Half-way up the fixed bay of a mesh wall panel, a cross member backs the mesh and steadies the upright that the door bolts to.
- Neighbours: two uprights 398 mm apart, 20 mm deep. The member is flush with them front and rear.
- End fixings: on each upright stands a plug 11 mm high, 16 mm deep and 30 mm long. It has an M3 thread facing the rear, at mid height and 15 mm from the upright.
- Mesh: its upright wires pass 1.2 mm behind the rear face and aren't fastened here.
- Load: when the door is pushed with 200 N, the upright beside it bows forward and bends this member by up to an estimated 18 N m at its ends.
- Surroundings: outdoors, hosed down.
- Quantity: 500 a year.

Since no strip or rivet has to land on this member, it needn't be as high as it is deep. A tube 15 mm high and 20 mm deep with a 1.5 mm wall has a bore of 12 x 17 mm, which slides over the 11 x 16 mm plugs with 1 mm to spare. Depth is what resists the bowing upright, and that stays at the full 20 mm.

At 18 N m the stress is about 41 MPa at the screw hole, well under the 170 MPa yield of 6063-T6. The joint is more at risk than the tube, and should be tested.

The only holes are two of 3.4 mm in the rear wall, 15 mm from the ends. Screws there draw the wall tight to the plugs, so that the joint carries bending without play. The tube is sawn to 398 mm, drilled in a jig and anodised.

CAD program (FreeCAD, mm):

```python
"""Bay rail."""

import FreeCAD as App
import Part
from FreeCAD import Vector

WIDTH = 1000
TUBE = 20  # side of the square uprights, and the depth of this rail
SLIM = 15  # height of this rail
WALL, EDGE_R = 1.5, 0.5
HALF = TUBE / 2
MULLION_X = 572
PLUG_L = 30
LOCK_AT, LOCK_CLEAR = PLUG_L / 2, 3.4
LENGTH = WIDTH - TUBE - MULLION_X - HALF

bore = Part.makeBox(
    LENGTH, TUBE - 2 * WALL, SLIM - 2 * WALL, Vector(0, WALL - HALF, WALL - SLIM / 2)
)

# lock screw holes, through the rear wall only
lock_holes = [
    Part.makeCylinder(LOCK_CLEAR / 2, WALL, Vector(x, HALF, 0), Vector(0, -1, 0))
    for x in (LOCK_AT, LENGTH - LOCK_AT)
]

rail = Part.makeBox(LENGTH, TUBE, SLIM, Vector(0, -HALF, -SLIM / 2))
long_edges = [e for e in rail.Edges if abs(e.tangentAt(e.FirstParameter).x) > 0.99]
result = rail.makeFillet(EDGE_R, long_edges).cut(bore).cut(lock_holes)

Part.show(result)
```
